- Two of these rods stand in the mast of a tensile tester's extensometer and help to hold its head plate 1206 mm above its lower plate. A post and two guide shafts of the same length stand beside them.
- Each plate is 10 mm thick, with a countersunk 5.5 mm hole on the rod's axis.
- On one rod a collar slides by hand and is clamped at any height. A stay holds that rod 1059 mm above the lower plate. Both are bored to suit.
- Moving carriages pass 15 mm to one side of the rod's axis. A pin on one of them passes 9 mm in front of it.
- Load: a careless push of 50 N at mid-height, towards the carriages, which must not bring rod and carriage together.
- In plain view and often handled.
- 300 a year.

The rod without a stay is the worse one. A 50 N push halfway up its 1206 mm bends a 15.875 mm rod by about 3 mm, with the ends taken as hinged. The carriages run 7 mm from its surface, so they stay clear. The stress is 38 MPa and the rod springs back straight. A 12 mm rod would give about 9 mm, all the room it has. The pin in front passes with 1 mm to spare, which leaves no room for a much thicker rod.

The rod is handled daily and a collar is clamped on it again and again, so paint would soon wear through. Bright stainless bar needs no coating; it is only polished.

Each end is tapped M5, 14 mm deep, for a countersunk screw through the plate. The screw's head is flush and the end face bears on the plate, so the saw cuts must be square and the length must match post and shafts. Otherwise the plates are pulled crooked.

The rest is plain bar, which lets the collar slide freely below the stay.

The model, in FreeCAD:

```python
"""Tie rod."""

import FreeCAD as App
import Part
from FreeCAD import Vector

PITCH = {3: 0.5, 4: 0.7, 5: 0.8, 6: 1, 8: 1.25, 10: 1.5, 12: 1.75, 16: 2}
CORE = {3: 2.5, 4: 3.3, 5: 4.2, 6: 5, 8: 6.8, 10: 8.5, 12: 10.2, 16: 14}
UP = Vector(0, 0, 1)
DOWN = Vector(0, 0, -1)
MAST_BOTTOM = 713
MAST_TOP = 1919
MAST_L = MAST_TOP - MAST_BOTTOM
TIE_D = 15.875


def drill(shape, places, d, depth):
    """Blind holes; each place is a point on the face and the way out of it."""
    return shape.cut([Part.makeCylinder(d / 2, depth, point, way * -1) for point, way in places])


def tap(shape, places, m, depth):
    """Blind threads, with the core hole three pitches deeper."""
    shape = drill(shape, places, m, depth)
    return drill(shape, places, CORE[m], depth + 3 * PITCH[m])


part = Part.makeCylinder(TIE_D / 2, MAST_L)
part = tap(part, [(Vector(0, 0, MAST_L), UP), (Vector(0, 0, 0), DOWN)], 5, 14)

result = part
Part.show(result)
```
